- Pairs of these hold the end pins of two links that keep a pallet truck's lifting frame upright.
- Datum: the pin's axis. The steel plate that carries the cheek lies 90 mm away, square to the cheek.
- Pin: 19.96 mm diameter, through both cheeks; the link turns on it.
- The link's eye is 20 mm wide and 21 mm in radius, and needs 1 mm free on each side. Under the pin's head, both cheeks, the eye with its play and a 1 mm shim fill a grip of 47 mm.
- At one end of the link a wall runs parallel to the cheek's length, 28 mm from the axis.
- Load: allow 3 kN along each link for knocks, shared by two cheeks. The link swings from 18° below to 12° above level.
- 1,200 a year; one shape must serve both ends.

The 47 mm grip less the shim leaves 46 mm. Taking off 22 mm for the eye and its play leaves two cheeks of 12 mm.

Each is a flat S235 profile, laser-cut and welded by its root. The pin has only 0.04 mm of play, which neither laser cutting nor welding can hold, so the hole is cut at 19.5 mm and each pair is reamed in line to 20 H7 once it is welded. The worst case is a cheek standing across the link's pull: 1.5 kN x 90 mm on a root 48 mm wide gives about 29 MPa. Mild steel is enough.

The root's half width of 24 mm leaves 4 mm to the nearby wall. The sides taper to about 45 mm at the pin, and 21 mm corner radii round the end. The 20 mm bore has 0.6 mm lead-ins on both faces, so the pin starts easily from either side and the cheek has no hand.

The part in FreeCAD (millimetres):

```python
"""Link cheek."""

import FreeCAD as App
import Part
from FreeCAD import Vector

LUG_REACH = 90
PIN_D = 20
CHEEK_T = 12
LEAD_IN = 0.6


def lead_in(body, *diameters):
    """Chamfers both mouths of the bores of these sizes."""
    mouths = [
        edge for edge in body.Edges
        if isinstance(edge.Curve, Part.Circle)
        and edge.isClosed()
        and round(2 * edge.Curve.Radius, 2) in diameters
    ]
    return body.makeChamfer(LEAD_IN, mouths)


reach = LUG_REACH

corners = [(-24, -reach), (-22, 22), (22, 22), (24, -reach)]
points = [Vector(x, -CHEEK_T / 2, z) for x, z in corners]
profile = Part.Face(Part.makePolygon(points + [points[0]]))
cheek = profile.extrude(Vector(0, CHEEK_T, 0))

# Round the two upper corners
upper = [
    edge for edge in cheek.Edges
    if abs(edge.CenterOfMass.z - 22) < 1e-3 and abs(edge.Length - CHEEK_T) < 1e-3
]
cheek = cheek.makeFillet(21, upper)

bore = Part.makeCylinder(PIN_D / 2, CHEEK_T + 2, Vector(0, -CHEEK_T / 2 - 1, 0), Vector(0, 1, 0))
cheek = cheek.cut(bore)
cheek = lead_in(cheek, PIN_D)

result = cheek
Part.show(result)
```
